Design the lower side member of a robot cell's cabinet frame. It closes the 1670 mm between two corner posts, from 20 to 120 mm above the floor. Datum: mid-length, outer face, floor.

On the outer face a plastic pallet rail, covering heights 31 to 101, is held by M6 screws at 0, ±300 and ±600 mm, 66 mm up. A pallet sensor with an M12 x 1 barrel sits at the same height, 150 mm to the right of the middle on one side of the cabinet and 150 mm to the left on the other, seen from outside. Its lead goes on into the cabinet through a snap-in bushing, made for a 10 mm hole in a 3 mm wall. A removable panel stands on the top face over two 8 mm pins at ±600 mm, 14 mm in from the outer face.

Cross members meet the inner face, 50 mm in, and bring up to 2.5 kN. We need 200 a year.

The sill is a beam between two posts. I use 100 x 50 x 3 mm S235 tube, sawn to 1670 mm. With all 2.5 kN at mid-span the bending stress is 2500 x 1670 / 4 / 21 300 mm³ = 49 MPa, a fifth of yield, and the sag is about 1 mm.

A 3 mm wall holds only three M6 threads, too few for a rail that pallets push against. The five rail holes are therefore 9 mm with a countersink, for rivet nuts that end flush. The sensor's M12 x 1 finds only three threads too, but it carries no more than the light sensor and has a lock nut, so it is tapped straight into the wall.

One sill serves both sides, so it has sensor holes at +150 and -150 mm; the rail covers the spare one. Opposite each, a 10 mm hole in the inner wall passes the lead. Two 8 mm holes in the top take the panel's pins. All holes go through one wall only and are drilled in a jig.

CAD program (FreeCAD, mm):

```python
"""Long sill. Along x; the rail is screwed to its -y face, and covers the sensor hole that its side doesn't use.
The origin is the tube's centre: at mid-length, 25 in from the outer face and 70 above the floor; z is up."""

import FreeCAD as App
import Part
from FreeCAD import Vector

LENGTH = 1850
POST = 90
TUBE_T = 3
TUBE_R = 6
SILL_W = 50
SILL_H = 100
SILL_Z = 20
SIDE_SPAN = LENGTH - 2 * POST
PANEL_PINS, PANEL_PIN_IN = (-600, 600), 14
RAIL_Z = 66
RAIL_SCREWS = (-600, -300, 0, 300, 600)
SENSOR_X = (150, -150)  # near and far pallet sensor, from the rail's middle as seen from outside: each faces a pallet's middle block
DOWN = Vector(0, 0, -1)


def oblong(width, height, r):
    """A bar along x, centred on the origin, with its long edges rounded."""
    bar = Part.makeBox(SIDE_SPAN, width, height, Vector(-SIDE_SPAN / 2, -width / 2, -height / 2))
    return bar.makeFillet(r, [e for e in bar.Edges if abs(e.Length - SIDE_SPAN) < 1e-6])


def tube(width, height, wall=TUBE_T, r=TUBE_R):
    return oblong(width, height, r).cut(oblong(width - 2 * wall, height - 2 * wall, r - wall))


def wall_holes(piece, points, along, d, wall=TUBE_T, sink=0):
    """Holes through one wall, from points along a direction."""
    tools = []
    for p in points:
        if sink:
            deep = (sink - d) / 2
            cone = Part.makeCone(sink / 2, d / 2, deep, p, along)
            tools.append(cone.fuse(Part.makeCylinder(d / 2, wall - deep, p + along * deep, along)))
        else:
            tools.append(Part.makeCylinder(d / 2, wall, p, along))
    return piece.cut(tools)


level = RAIL_Z - SILL_Z - SILL_H / 2
sill = tube(SILL_W, SILL_H)
sill = wall_holes(sill, [Vector(x, -SILL_W / 2, level) for x in RAIL_SCREWS], Vector(0, 1, 0), d=9, sink=11.3)  # for rivet nuts
sill = wall_holes(sill, [Vector(x, PANEL_PIN_IN - SILL_W / 2, SILL_H / 2) for x in PANEL_PINS], DOWN, d=8)
sill = wall_holes(sill, [Vector(x, -SILL_W / 2, level) for x in SENSOR_X], Vector(0, 1, 0), d=12)  # tapped M12x1, drawn at its major diameter
sill = wall_holes(sill, [Vector(x, SILL_W / 2, level) for x in SENSOR_X], Vector(0, -1, 0), d=10)

result = sill
Part.show(result)
```
